Carriage of a vertical axis; it links covered rails to a tool plate outside. Datum: centre of four rail blocks at rail seat level; x along travel, y across, z outward, mm.
- Blocks: tops at z 13, centres (±30, ±28), each with M3 threads on 15 x 20.
- Belt anchor: 43 x 12, top at z 14.5, M4 threads at (±13, −3.2). Its clamp, 42 long on the −y side, rises to z 14; the clamp's screw heads reach y −14.
- Housing walls: y 45 to 48, up to z 18.
- Fixed cover: y ±39, z 24 to 34; the slider must reach round it.
- Tool plate: rear face at z 41, M5 screws at (±17.5, ±47).
- Home flag on the +x end: M3 at y −12 and −4, z 18.
- 10 mm buffers meet both ends at x ±48, y ±37, z 17.5.
- Load: 36 N, 77 outward of the seats; belt pull 126 N.
- 500 a year.

Everything here depends on faces that lie true to each other, so the slider is milled from one block of 6061.

A plate 96 x 88 x 9.5 mm lies on the rail blocks. It stays 1 mm inside the housing walls and 1.5 mm under the cover, and its end faces meet the buffers. Above the walls it spreads into thin wings. Two ribs rise from there past the cover, with 1 mm of gap, to the tool plate. They are 13 mm thick to hold M5 threads 12.5 mm deep, and only 60 mm long, as the screws span 35 mm.

All 16 block screws are counterbored 4.5 mm, so that their heads clear the cover. Four of these counterbores cut slightly into the ribs. A shallow seat, 1.5 mm deep, takes the top of the belt anchor and clears its clamp.

The load tilts the slider with 36 x 0.077 = 2.8 N m, only 47 N on each pair of blocks.

The part in CadQuery (millimetres):

```python
"""Z slider."""

import math
import cadquery as cq

PITCH = {3: 0.5, 4: 0.7, 5: 0.8, 6: 1.0, 8: 1.25}
CLEAR = {3: 3.4, 4: 4.5, 5: 5.5, 6: 6.6}
SINK = {3: 6.2, 4: 8, 5: 9.5, 6: 11}
BED_W, BED_WALL, BED_RIM = 96, 3, 18  # housing: width, wall thickness, top of the walls
BLOCK_W = 27
BLOCK_H = 13
BLOCK_HOLES = (15, 20)
GAUGE = 56
BLOCK_SPAN = 60
CARRIAGE_L, CARRIAGE_T, RIB_IN, RIB_OUT, RIB_HOLES = 96, 9.5, 40, 53, 94
BELT_PITCH = 3
BELT_LAND = 0.38
PULLEY_TEETH = 20
PITCH_R = PULLEY_TEETH * BELT_PITCH / (2 * math.pi)
ANCHOR_T = 12
ANCHOR_SCREWS = 26
ANCHOR_SEAT = 1.5
FLAG_SCREWS = [(-12, 18), (-4, 18)]
CARRIAGE_TOP = BLOCK_H + CARRIAGE_T
Z_RIB_TOP = 41
Z_RIB_L = 60
PLATE_PITCH = 35


def corners(wide, deep, x=0, y=0):
    return [(x + i * wide / 2, y + k * deep / 2) for i in (-1, 1) for k in (-1, 1)]


def slab(x0, x1, y0, y1, z0, z1):
    return (
        cq.Workplane("XY")
        .box(abs(x1 - x0), abs(y1 - y0), abs(z1 - z0))
        .translate(((x0 + x1) / 2, (y0 + y1) / 2, (z0 + z1) / 2))
    )


def tap(body, plane, points, d, deep):
    """A blind thread, with its core hole three pitches deeper."""
    body = body.copyWorkplane(plane).pushPoints(points).hole(d, deep)
    core = round(d - PITCH[d], 1)
    return body.copyWorkplane(plane).pushPoints(points).hole(core, deep + 3 * PITCH[d])


def counterbore(body, z, points, d, sink):
    plane = cq.Workplane("XY", origin=(0, 0, z))
    return body.copyWorkplane(plane).pushPoints(points).cboreHole(CLEAR[d], SINK[d], sink)


ANCHOR_FACE, ANCHOR_TOP = BELT_LAND - PITCH_R, BLOCK_H + ANCHOR_SEAT
ANCHOR_SPOTS = [(k * ANCHOR_SCREWS / 2, ANCHOR_FACE + ANCHOR_T / 2) for k in (-1, 1)]


def block_holes(gauge):
    return [hole for x, y in corners(BLOCK_SPAN, gauge) for hole in corners(*BLOCK_HOLES, x, y)]


def carriage_holes(body, gauge, rib):
    body = body.cut(
        slab(-CARRIAGE_L / 2, CARRIAGE_L / 2, -GAUGE / 2 + BLOCK_W / 2, ANCHOR_FACE + ANCHOR_T + 0.1, BLOCK_H, ANCHOR_TOP)
    )  # seat of the belt anchor
    body = counterbore(body, rib, block_holes(gauge), 3, rib - CARRIAGE_TOP + 4.5)
    body = counterbore(body, CARRIAGE_TOP, ANCHOR_SPOTS, 4, 4.5)
    return tap(body, cq.Workplane("YZ", origin=(CARRIAGE_L / 2, 0, 0)), FLAG_SCREWS, 3, 6)


top = Z_RIB_TOP
rib_length = Z_RIB_L
thread = 5
span = PLATE_PITCH

carriage = slab(-CARRIAGE_L / 2, CARRIAGE_L / 2, BED_WALL + 1 - BED_W / 2, BED_W / 2 - BED_WALL - 1, BLOCK_H, CARRIAGE_TOP)
for k in (-1, 1):
    wing = [(CARRIAGE_L / 2, BED_W / 2 - BED_WALL - 1), (rib_length / 2, RIB_OUT)]
    carriage = carriage.union(
        cq.Workplane("XY", origin=(0, 0, BED_RIM + 1))
        .polyline([(x, k * y) for x, y in wing + [(-x, y) for x, y in wing[::-1]]])
        .close()
        .extrude(CARRIAGE_TOP - BED_RIM - 1)
    )
    carriage = carriage.union(slab(-rib_length / 2, rib_length / 2, k * RIB_IN, k * RIB_OUT, CARRIAGE_TOP, top))
carriage = carriage_holes(carriage, GAUGE, top)
carriage = tap(carriage, cq.Workplane("XY", origin=(0, 0, top)), corners(span, RIB_HOLES), thread, 12.5)

result = carriage
```
